- Job: hold a ball bearing's outer ring in its carrier and keep dust out, without friction on the shaft.
- Datum: the bearing's outer face. The ring to be held is 75 outside and 66 inside.
- Carrier: its face stands 2 mm above the datum, around a 75 mm bore; six M5 threads on an 88 circle.
- Turning inside: a locknut 65 across and 10 high, then a shaft neck 42.6 across.
- Turning outside: a lever whose back is at 20 mm.
- Sunk screw heads on the carrier leave room to radius 54.
- Axial load: about 200 N of spring preload, and handling knocks.
- Air: dry, indoor; the parts run at up to about 107 °C.
- Quantity: 300 a year.

Clamping the ring and sealing the shaft meet in one turned piece of 6061-T6. Spigot, seating face and seal bore are cut in one chucking, so the narrow gap stays even all round.

The spigot is 2.3 mm long, while the recess is 2 mm deep. The flange therefore stands 0.3 mm off the carrier, and the six screws press on the bearing instead of on the carrier's face. The spigot's end touches only the outer ring, because its bore is 67 mm.

That bore clears the locknut by 1 mm all round and by 3 mm at its end. Beyond it, a lip 5 mm long runs round the shaft neck with a 0.3 mm gap; a rubbing seal would add friction. The nose ends at 18 mm, 2 mm short of the lever. The flange is 100 across and 5.7 thick.

CAD program (build123d, mm):

```python
"""Bearing cap. z runs outward along the shaft; the brief's datum, the bearing's outer face, lies at z = 90."""

import math
from build123d import *

CLEAR = {2.5: 2.9, 3: 3.4, 4: 4.5, 5: 5.5, 6: 6.6, 8: 9, 10: 11}
EDGE = 0.5  # lead-in chamfers and broken edges
SLIP = 0.04
BEARING_R = 37.5
BEARING_W = 16
FRONT_BEARING = 74
BEARING_END = FRONT_BEARING + BEARING_W
NECK_R = 21.3
CARRIER_FACE = 92
CAP_R, CAP_T, CAP_NOSE_R, CAP_BORE_R, CAP_LIP, CAP_END, CAP_SCREWS, CAP_SCREW_R = 50, 6, 37, 33.5, 103, 108, 6, 44
SEAL_GAP = 0.3
CAP_FACE = CARRIER_FACE + 0.3  # the flange stands off, so that the spigot clamps the bearing's outer ring


def polar(r, angle):
    return r * math.cos(math.radians(angle)), r * math.sin(math.radians(angle))


def spaced(count, start=0):
    return [start + k * 360 / count for k in range(count)]


def chamfered(corners):
    """Corners (r, z), or (r, z, chamfer), as a plain list of points."""
    points = []
    for k, (r, z, *size) in enumerate(corners):
        for other in (corners[k - 1], corners[(k + 1) % len(corners)]) if size else ():
            share = size[0] / math.dist((r, z), other[:2])
            points.append((r + (other[0] - r) * share, z + (other[1] - z) * share))
        if not size:
            points.append((r, z))
    return points


def section(corners):
    """The half section of a round piece."""
    with BuildSketch(Plane.XZ) as half:
        Polygon(*chamfered(corners), align=None)
    return half.sketch


def holes(places, d, start, end):
    """Holes along z, between two levels."""
    with Locations(*[(x, y, (start + end) / 2) for x, y in places]):
        Cylinder(d / 2, abs(end - start), mode=Mode.SUBTRACT)


CAP_HOLES = [polar(CAP_SCREW_R, a) for a in spaced(CAP_SCREWS, 180 / CAP_SCREWS)]
CAP_SPIGOT_R = BEARING_R - SLIP
CAP_SECTION = [
    (CAP_BORE_R, BEARING_END), (CAP_SPIGOT_R, BEARING_END, EDGE), (CAP_SPIGOT_R, CAP_FACE), (CAP_R, CAP_FACE),
    (CAP_R, CARRIER_FACE + CAP_T, EDGE), (CAP_NOSE_R, CARRIER_FACE + CAP_T), (CAP_NOSE_R, CAP_END, 2 * EDGE),
    (NECK_R + SEAL_GAP, CAP_END), (NECK_R + SEAL_GAP, CAP_LIP, EDGE), (CAP_BORE_R, CAP_LIP)]

with BuildPart() as cap:
    revolve(section(CAP_SECTION), Axis.Z)
    holes(CAP_HOLES, CLEAR[5], CAP_FACE, CARRIER_FACE + CAP_T)

result = cap.part
```
